An encoder chip on a driver board reads the angle of a motor shaft from a small disc magnet, and this part fixes that magnet to the shaft. Distances run to the rear from the shaft's end shoulder.

- Shaft: steel, 5 mm at the shoulder, with a stub 2.97 mm in diameter and 1.6 mm long.
- Magnet: 6 mm across and 2.5 mm thick, magnetised across its diameter. Its rear face must stand at 4.2, centred on the axis, 1 mm from the chip.
- Fixed bore round it: 12 mm.
- 2,160 rpm at most, with little load.
- The steel shaft and this part must not short the magnet's field.
- 2,000 a year.

Brass does not conduct the field, so the magnet's flux goes out to the chip instead of round through the holder. It also turns quickly from bar in one holding, which keeps pocket and hole on one centre.

The floor is 1.7 mm thick. It rests on the shaft's shoulder and puts the 2.5 mm magnet's face at 4.2 mm. It also holds the magnet 0.1 mm off the end of the steel stub. The pocket is 6.05 mm across and 2 mm deep: enough to centre and bond the magnet, while 0.5 mm of it stands free towards the chip. A 3 mm hole takes the stub with 0.03 mm of room for adhesive. At 7.5 mm outside, the wall is 0.7 mm and the cup stays 2.25 mm clear of the bore round it.

CAD program (FreeCAD, mm):

```python
"""Magnet cup. z = 0 is the pocket's floor, 1.7 to the rear of the shaft's shoulder, and z rises towards the shaft.

The Z_ levels are heights above the rear face of the whole actuator.
"""

import FreeCAD as App
import Part
from FreeCAD import Vector

BREAK = 0.2
ROTOR_SHIM = (5, 10, 0.2)
STUB_D = 3
CLIP_T = 0.6
CLIP_EDGE = 0.5
WAVE_H = 0.5
CUP_D, CUP_DEPTH = 7.5, 2
SENSE_D, SENSE_T, SENSE_GAP, CHIP_H = 6, 2.5, 1, 0.9  # encoder magnet and chip
BOARD_T = 1.2
Z_BOARD = 6.2
Z_LOWER_BEARING = 15.3
Z_CLIP = Z_LOWER_BEARING - WAVE_H - ROTOR_SHIM[2] - CLIP_T
Z_SHAFT = Z_CLIP - CLIP_EDGE
Z_SENSE = Z_BOARD + BOARD_T + CHIP_H + SENSE_GAP
Z_CUP = Z_SENSE + SENSE_T
CUP_OUT = [(CUP_D, -CUP_DEPTH), (CUP_D, Z_SHAFT - Z_CUP, BREAK)]
CUP_IN = [(SENSE_D + 0.05, -CUP_DEPTH, BREAK), (SENSE_D + 0.05, 0), (STUB_D, 0), (STUB_D, Z_SHAFT - Z_CUP, BREAK)]


def half_section(outside, inside):
    """The face that a turned piece is revolved from."""
    corners = outside + inside[::-1]
    points = [Vector(d / 2, 0, z) for d, z, *_ in corners]
    outline = []
    for i, (d, z, *edge) in enumerate(corners):
        p = points[i]
        if edge:
            for q in (points[i - 1], points[(i + 1) % len(points)]):
                outline.append(p + (q - p).normalize() * edge[0])
        else:
            outline.append(p)
    return Part.Face(Part.makePolygon(outline + [outline[0]]))


cup = half_section(CUP_OUT, CUP_IN).revolve(Vector(0, 0, 0), Vector(0, 0, 1), 360)

result = cup
Part.show(result)
```
